Covers the side of a robot's upper arm at the elbow. One design must serve both sides: over a belt drive on the right, over a cable loop on the left.

- Datum: the elbow axis, on the arm's flat joint face. Heights are measured outward.
- Joint face: rounded with radius 53 about the elbow axis and about a point 170 mm below it.
- M4 threads at (0, 45), (±45, -3), (±45, -179) and (0, -215).
- Right side: two belt pulleys of up to 43 mm diameter reach a height of 18.5. The elbow shaft ends at 20. A 14 mm motor shaft at (1.5, -170) ends at 24.
- Left side: cables bow out to about 23.
- A gasket, 0.4 thick when pressed, seals against dust.
- Knocks only; no working load but the pull of a cable sleeve on the left side. Its tie stands on a spacer 7 mm across and 14 mm long, under a longer screw at (-45, -179).
- 800 a year.

The cover is a deep, closed shell with a visible outside, so I cast it in sand from A356 and mill the joint face. One pattern makes all 800, because the outline and the screw pattern are symmetrical about the long centre line.

The wall is 4 mm and the top lies 29 mm above the joint face, which leaves 25 mm inside. That clears pulleys and cables. The motor shaft at 24 would be only 1 mm away, so a relief 22 mm across and 1 mm deep is milled over it. It gives 2 mm of clearance, with 3 mm of wall left. Raising the whole cover instead would widen the arm.

The sides curve inward from the joint face, leaning by 7° there and by more further out, so that the pattern draws. The rim is bevelled and rounded.

Six M4 screws sit in 8 mm counterbores through the bevel, on 5.6 mm of metal, with bosses inside. The tie's 7 mm spacer fits the same counterbore, and holds the tie clear of the bevel.

The model, in CadQuery:

```python
"""Arm cover. x points outward and z up. The origin lies on the elbow axis, 84 under the arm's joint face, so a height in the brief is x - 84, and its places are (y, z)."""

import math
import cadquery as cq

CLEAR = 4.5
COUNTERBORE = 8
GASKET_GAP = 0.4

PRONG_R, PRONG_IN, PRONG_SEAM, PRONG_OUT, PRONG_L = 53, 62, 84, 113, 170
ELBOW_MOTOR_SPOT = (PRONG_L * math.cos(math.radians(-89.5)), PRONG_L * math.sin(math.radians(-89.5)))
ARM_COVER_SCREWS = [(0, 45), (-45, -3), (-45, -179), (45, -3), (45, -179), (0, -215)]  # (y, z) from the elbow axis
ARM_COVER_SEAT = PRONG_SEAM + 6
ARM_COVER_WALL = 4


def paddle(wall=0):
    """The side of the arm and its cover, as one solid; with a wall, the room inside."""
    draft = math.radians(1)
    foot = PRONG_R - wall + 0.4
    top = PRONG_OUT - wall
    rim = foot - (top - PRONG_IN) * math.tan(draft)
    across, down = 23 - 0.6 * wall, 24 - 0.6 * wall

    # half of the cross-section: (x, distance from the middle)
    profile = (
        cq.Sketch()
        .polygon([
            (PRONG_IN, 0),
            (PRONG_IN, foot),
            (top - down * math.cos(draft), rim + down * math.sin(draft)),
            (top, rim - across),
            (top, 0),
            (PRONG_IN, 0),
        ])
        .vertices("not (<X or <Y)")
        .fillet(16 - wall)
    )
    upper_end = cq.Workplane("XY").placeSketch(profile).revolve(180, (0, 0, 0), (1, 0, 0))
    lower_end = upper_end.mirror("XY", (0, 0, -PRONG_L / 2))
    side = cq.Workplane("XY").placeSketch(profile).extrude(-PRONG_L)
    return side.union(side.mirror("XZ")).union(upper_end).union(lower_end)


def arm_cover_body():
    start = PRONG_SEAM + GASKET_GAP
    outside = cq.Workplane("XY").box(130 - start, 140, 310, centered=False).translate((start, -70, -240))
    return paddle().intersect(outside)


def arm_cover_room():
    room = paddle(ARM_COVER_WALL)
    for y, z in ARM_COVER_SCREWS:
        boss = cq.Solid.makeCone(6.5, 8, 34, cq.Vector(PRONG_SEAM - 5, y, z), cq.Vector(1, 0, 0))
        room = room.cut(cq.Workplane(obj=boss))
    return room


def make_arm_cover():
    cover = arm_cover_body().cut(arm_cover_room())

    # over the end of the motor's shaft
    relief = (
        cq.Workplane("YZ", origin=(PRONG_OUT - ARM_COVER_WALL, *ELBOW_MOTOR_SPOT))
        .circle(22 / 2)
        .extrude(1)
    )

    # Clearance holes through the grip, and counterbores out from the seats
    holes = (
        cq.Workplane("YZ", origin=(PRONG_SEAM, 0, 0))
        .pushPoints(ARM_COVER_SCREWS)
        .circle(CLEAR / 2)
        .extrude(10)
    )
    counterbores = (
        cq.Workplane("YZ", origin=(ARM_COVER_SEAT, 0, 0))
        .pushPoints(ARM_COVER_SCREWS)
        .circle(COUNTERBORE / 2)
        .extrude(25)
    )
    return cover.cut(relief).cut(holes).cut(counterbores)


result = make_arm_cover()
```
